Where the two half-covers of a delivery robot meet, each side shows a seam and four screw heads. A trim strip has to hide them and come off for service without screws.
- Datum: the seam line, heights from the floor.
- Seat: 52.6 wide, heights 441.2 to 837.8, corner radius 14.3, sunk 1.2 mm into a body of about 215 to 225 mm radius.
- Slots in pairs, one each side of the seam: 12 mm from it at heights 476 and 828, 7 mm at 575 and 720. Each is 9.4 high and about 2 wide.
- Behind each slot two ribs end 5.1 mm below the seat's floor as measured at the seam, and can be gripped there. The floor curves away, so at the slots it is 4.7 mm (12 mm out) and 4.9 mm (7 mm out).
- On one flank a door passes close behind, so stay within 2 mm of the ribs.
- A technician has only a thin blade. Wiped daily. 6,000 a year.

The slots ask for snap hooks moulded in one with the strip, so it is injection-moulded ABS. It is 1.6 mm thick, curved like the body, and stands 0.4 mm proud of it.

Eight hooks sit in four pairs, with their barbs toward the seam. Each pair thus grips both covers across the seam and helps to keep it shut.

A hook is 7 mm wide and 1 mm thick, with a 0.5 mm barb and, 12 mm from the seam, 4.9 mm free to bend. Going in it strains 1.5 × 1 × 0.5 / 4.9² = 3.1% there, 2.8% in the pairs nearer the seam, and a little less as the strip gives. That is high for ABS, so repeated removal is to be tested. Each root has a 0.5 mm radius on its seam side, which is the side that is stretched. The strain there is still about 1.2 times this sum, 3.7%; a nearly sharp corner of 0.1 mm would double the sum, to about 6%. The slot's edge there needs a 0.6 mm chamfer, which is asked of the covers' designer. Without it the radius would hold the strip 0.2 mm off its seat, and the barbs, with 0.15 mm to spare, wouldn't catch. The tips end about 1.7 mm past the ribs.

Each hook has 1.2 mm of play up and down in its slot, so shrinkage over the strip's length doesn't matter.

A notch 10 mm long, half-way up one edge, lets the blade in. Lifting that edge spreads the hooks.

CAD program (CadQuery, mm):

```python
"""Flank strip, drawn in place on the left flank; turned half round, it fits the right one.

The origin is where the body's middle axis meets the floor: z is the height, y = 0 the seam, and -x points out of the body.
"""

import math
import cadquery as cq

FAR = 1200  # beyond every piece
SIDES = (-1, 1)  # left, right
WAIST_R, WAIST_Z, FLARE_R = 215, 610, 2650
BAND_Z = 266
STRIP_W, STRIP_Z, STRIP_TOP, STRIP_CORNER, STRIP_SEAT, STRIP_T = 52, 442, 837, 14, 1.2, 1.6
SEAM_PAD = 4.3
HOOK_ROWS = [(12, 476), (7, 575), (7, 720), (12, 828)]  # y, z: the flank strips' pairs of snap hooks, which grip across the seam
HOOK_W = 7
HOOK_T = 1
HOOK_BARB = 0.5
HOOK_NOSE, HOOK_PLAY = 1.5, 0.15  # from the barb to the tip, and the room past the barb
HOOK_ROOT_R = 0.5  # on the side that is stretched going in; the slot's edge needs a 0.6 chamfer to clear it
HOOK_RIB_H = 0.8


def skin_r(z):
    return WAIST_R + FLARE_R - math.sqrt(FLARE_R**2 - (z - WAIST_Z) ** 2)


def seam_x(z):
    """The flat inside the shells that a seam screw pulls on."""
    return round(skin_r(z) - STRIP_SEAT - SEAM_PAD, 1)


def skin(inset=0, z0=BAND_Z - 10, z1=960):
    """All that lies inset or more under the skin."""
    low, middle, high = [(skin_r(z) - inset, z) for z in (z0, (z0 + z1) / 2, z1)]
    return (
        cq.Workplane("XZ")
        .moveTo(*low)
        .threePointArc(middle, high)
        .lineTo(0, z1)
        .lineTo(0, z0)
        .close()
        .revolve(360, (0, 0, 0), (0, 1, 0))
    )


def hook_places(side, ways=SIDES):
    """Where the hooks of that flank's strip catch behind the shells: z points out, x the way of the barb."""
    return [
        cq.Location(cq.Plane((side * (seam_x(z) - HOOK_RIB_H), way * y, z), (0, -way, 0), (side, 0, 0)))
        for y, z in HOOK_ROWS
        for way in ways
    ]


def hook_outline(place, y):
    """The hook's section at y from its middle. The radius of its root follows the slope of the strip's back."""
    at_x, at_y, at_z = (place * cq.Location((0, y, 0))).toTuple()[0]
    root = HOOK_PLAY + HOOK_RIB_H + SEAM_PAD + STRIP_T / 3
    back = math.sqrt((skin_r(at_z) - STRIP_SEAT) ** 2 - at_y**2) - abs(at_x)
    middle = HOOK_ROOT_R * (1 - math.sqrt(0.5))
    arm = [(0.1 - HOOK_T, -HOOK_NOSE), (-0.15, -HOOK_NOSE), (HOOK_BARB, -0.4), (HOOK_BARB, 0), (0, 0), (0, back - HOOK_ROOT_R)]
    return (
        cq.Workplane("XZ", origin=(0, y, 0))
        .polyline(arm)
        .threePointArc((middle, back - middle), (HOOK_ROOT_R, back))
        .lineTo(HOOK_ROOT_R, root)
        .lineTo(-HOOK_T, root)
        .close()
        .val()
    )


middle = (STRIP_Z + STRIP_TOP) / 2
strip = (
    cq.Workplane("YZ", origin=(-190, 0, middle))
    .rect(STRIP_W, STRIP_TOP - STRIP_Z)
    .extrude(-120)
    .edges("|X")
    .fillet(STRIP_CORNER)
    .intersect(skin(STRIP_SEAT - STRIP_T))
    .cut(skin(STRIP_SEAT))
)

for hook_place in hook_places(-1):
    place = hook_place * cq.Location((0, 0, -HOOK_PLAY))
    hook = cq.Solid.makeLoft([hook_outline(place, end * HOOK_W / 2) for end in SIDES], True)
    strip = strip.union(cq.Workplane(obj=hook.moved(place)))

# a blade that enters this notch and lifts the edge spreads the hooks
notch = cq.Workplane("XY", origin=(-FAR, -FAR, middle - 5)).box(2 * FAR, FAR + 1.2 - STRIP_W / 2, 10, centered=False)

result = strip.cut(notch)
```
